The idler pulley at the rear of each wheelchair track needs a fixed axle. From the pulley's middle, its two ball bearings (20 × 42 × 12) lie between 3 and 15 mm on each side. The track's side plates have their inner faces at ±26 mm. Each plate has a slot for an M8 screw, with 10 mm of travel to tighten the track.

Loose spacers fill the room from bearing to plate. Two tightening screws press on those spacers, 20 mm either side of the middle, and take the track's pull. At worst both runs pull together with 6 kN.

The axle doesn't turn, and it must keep the bearings apart. Four a year.

With 3 kN at each bearing, 9 mm from the middle, and support at 20 mm, the bending moment is 3 kN × 11 mm = 33 N m. A 20 mm axle sees about 43 MPa, so plain C45 will do and the bearing's bore sets the diameter.

It is turned from bar, 52 long to fit between the plates. A collar 24 across and 6 wide in the middle keeps the bearings apart and touches only their inner rings. The seats are ground to 20.01 for a light press.

Each end has an M8 thread 16 deep. The end screws clamp the axle between the plates and slide in the slots when they are loosened. Both ends are alike, so it can't be fitted the wrong way round. Blackening protects the bare steel.

The part in build123d (millimetres):

```python
"""Idler axle."""

import math
from functools import cache
from build123d import *

PITCH = {3: 0.5, 4: 0.7, 5: 0.8, 6: 1, 8: 1.25, 10: 1.5, 12: 1.75}  # ISO 261 coarse threads
SHAFT_GRIP = 0.01
TRACK_GAP = 52
IDLER_BEARING = (20, 42, 12)
IDLER_COLLAR_D = 24
IDLER_W = 30
X, Y, Z = Vector(1, 0, 0), Vector(0, 1, 0), Vector(0, 0, 1)


def both(size):
    return (-size, size)


def at(point=(0, 0, 0), way=Z, x=None):
    """A place at a point, with its z along way."""
    return Location(Plane(point, x_dir=x if x is not None else Y if abs(Vector(way).X) > 0.9 else X, z_dir=way))


def outline(*corners):
    """A face inside corners (x, y) or (x, y, radius)."""
    runs = []
    for before, corner, after in zip(corners[-1:] + corners[:-1], corners, corners[1:] + corners[:1]):
        tip = Vector(*corner[:2])
        if len(corner) == 2:
            runs.append([tip])
            continue
        back, on = (Vector(*before[:2]) - tip).normalized(), (Vector(*after[:2]) - tip).normalized()
        half = math.acos(back.dot(on)) / 2
        reach, rise = corner[2] / math.tan(half), corner[2] / math.sin(half) - corner[2]
        runs.append([tip + back * reach, tip + (back + on).normalized() * rise, tip + on * reach])
    return joined(runs)


def joined(runs):
    """A face from corners (one point) and arcs (three points), with lines between them."""
    edges = []
    for run, following in zip(runs, runs[1:] + runs[:1]):
        if len(run) == 3:
            edges.append(Edge.make_three_point_arc(*run))
        if (following[0] - run[-1]).length > 1e-6:
            edges.append(Edge.make_line(run[-1], following[0]))
    face = Face(Wire(edges))
    return face if face.normal_at().Z > 0 else -face


def half_section(*corners):
    """What is revolved about z: corners as (diameter, z) or (diameter, z, radius)."""
    return Plane.XZ * outline(*[(d / 2, *rest) for d, *rest in corners])


def sink(points, way, *corners):
    """Cuts a round hole of steps (diameter, depth) at each point, into a face that looks along way."""
    cutter = Solid.revolve(half_section((0, 0), *[(d, -depth) for d, depth in corners], (0, -corners[-1][1]) if corners[-1][0] else (0, -corners[-1][1] / 2)), 360, Axis.Z)
    add([cutter.moved(at(point, way)) for point in points], mode=Mode.SUBTRACT)


def tap(points, way, m, depth, spare=3):
    """A blind thread, with the core hole so many pitches deeper and the drill's point."""
    core, floor = round(m - PITCH[m] + 0.01, 1), depth + spare * PITCH[m]
    sink(points, way, (m, 0), (m, depth), (core, depth), (core, floor), (0, floor + 0.3 * core))


IDLER_JOURNAL_D = IDLER_BEARING[0] + SHAFT_GRIP


@cache
def make_idler_axle():
    d, half, collar = IDLER_JOURNAL_D, TRACK_GAP / 2, IDLER_W / 2 - IDLER_BEARING[2]
    side = [(IDLER_COLLAR_D, collar), (d, collar), (d, half - 0.5), (d - 1, half), (0, half)]
    with BuildPart() as axle:
        revolve(half_section(*side, *[(d, -z) for d, z in side[::-1]]), Axis.Z)
        for way in both(1):
            tap([(0, 0, way * half)], way * Z, 8, 16)
    return axle.part


result = make_idler_axle()
```
